Wanted: the worm shaft for a 40:1 camera drive, 2,000 a year. It mates with a bronze wheel of 40 teeth, axial module 0.8, 20° pressure angle, cut for a right-hand single-start worm of 10.4 mm pitch diameter.

Measure along the shaft from the wheel's middle, with the motor on the plus side. Two ball bearings, 8 x 16 x 5, have their inner faces at ±11.2 mm; their inner rings are 10.6 mm across at the face. The motor drives through a coupling disc 12 mm across. Its near face is at +17.8, with a slot 3 mm wide and 1.85 mm deep, and it must keep some end float.

The shaft carries 0.27 N m at 133 rpm and up to 216 N end-on. It must run quietly in grease and start easily under load.

Starting under load is a matter of friction on the flanks, so the thread is case-hardened and polished 16MnCr5 against the bronze. The wheel fixes the thread: 12 mm outside, 8.4 mm at the root, 2.51 mm lead. Even at the weakest section, the 3 mm tenon at the motor end, 0.27 N m gives only about 15 MPa of shear, so strength doesn't drive any size.

The thread tapers at both ends to 10.2 mm shoulders, which touch only the bearings' inner rings. The journals are ground to 8.005 mm for a light press. Beyond the motor-side bearing the shaft drops to 7.98 mm, so that bearing slides on freely until it reaches its seat.

The shaft's own end is milled into a 3 mm tenon for the coupling disc, which saves a hub and its set screw. The tenon is 1.8 mm high and its shoulder stops 0.4 mm short of the disc; that is the end float. Thread and far journal are turned in one chucking.

The part in build123d (millimetres):

```python
"""Worm."""

from math import pi, radians, tan
from build123d import *

LEAD_IN = 0.3
JOURNAL_PRESS = 0.005
SLIP = 0.02
MODULE = 0.8
PRESSURE = 20
WORM_PITCH_D, WORM_SHOULDER, WORM_TAPER = 10.4, 10.2, 1.5
WORM_LEAD = pi * MODULE
WORM_D, WORM_ROOT = WORM_PITCH_D + 2 * MODULE, WORM_PITCH_D - 2.5 * MODULE
WORM_GAP = WORM_LEAD / 2 - 2.5 * MODULE * tan(radians(PRESSURE))  # width of the groove at its root
JOURNAL_D = 8
WORM_BEARING_W = 5
WORM_JOURNAL, WORM_STUB = JOURNAL_D + JOURNAL_PRESS, JOURNAL_D - SLIP
WORM_BEARING_X = 11.2  # inner face of each 688 bearing
WORM_BEARING_OUT = WORM_BEARING_X + WORM_BEARING_W
COUPLING_FROM = 17.8
TENON_W = 3
TENON_H = 1.8
COUPLING_FLOAT = 0.4  # end float of the Oldham disc, between the hub and the worm's shoulder
WORM_END = COUPLING_FROM - COUPLING_FLOAT + TENON_H  # its end is the Oldham coupling's first tenon
DOWN = (Align.CENTER, Align.CENTER, Align.MAX)


def slope(angle):
    return tan(radians(angle))


def turned(points):
    """A solid of revolution about Z through (radius, z) points."""
    with BuildPart() as part:
        with BuildSketch(Plane.XZ):
            with BuildLine():
                Polyline(*points, close=True)
            make_face()
        revolve(axis=Axis.Z)
    return part.part


def worm_outline():
    r, stub, shoulder, tip, c = WORM_JOURNAL / 2, WORM_STUB / 2, WORM_SHOULDER / 2, WORM_D / 2, LEAD_IN
    return [(r - c, -WORM_BEARING_OUT), (r, c - WORM_BEARING_OUT), (r, -WORM_BEARING_X), (shoulder, -WORM_BEARING_X), (tip, WORM_TAPER - WORM_BEARING_X),
            (tip, WORM_BEARING_X - WORM_TAPER), (shoulder, WORM_BEARING_X), (r, WORM_BEARING_X), (r, WORM_BEARING_OUT), (stub, WORM_BEARING_OUT + c),
            (stub, WORM_END - c), (stub - c, WORM_END)]


root, over = WORM_ROOT / 2, WORM_D / 2 + 0.1
wide = WORM_GAP / 2 + (over - root) * slope(PRESSURE)
with BuildPart() as groove:
    with BuildSketch(Plane.XZ):
        Polygon((root, -WORM_GAP / 2), (over, -wide), (over, wide), (root, WORM_GAP / 2), align=None)
    sweep(path=Edge.make_helix(WORM_LEAD, WORM_LEAD, root), is_frenet=True)
turns = int(WORM_BEARING_X / WORM_LEAD) + 1
with BuildPart() as part:
    add(turned([(0, -WORM_BEARING_OUT), *worm_outline(), (0, WORM_END)]))
    for k in range(-turns, turns):
        with Locations((0, 0, k * WORM_LEAD)):
            add(groove.part, mode=Mode.SUBTRACT, clean=False)
    with Locations(*[(0, s * (TENON_W + JOURNAL_D) / 2, WORM_END) for s in (-1, 1)]):
        Box(WORM_D, JOURNAL_D, TENON_H, align=DOWN, mode=Mode.SUBTRACT)

result = part.part
```
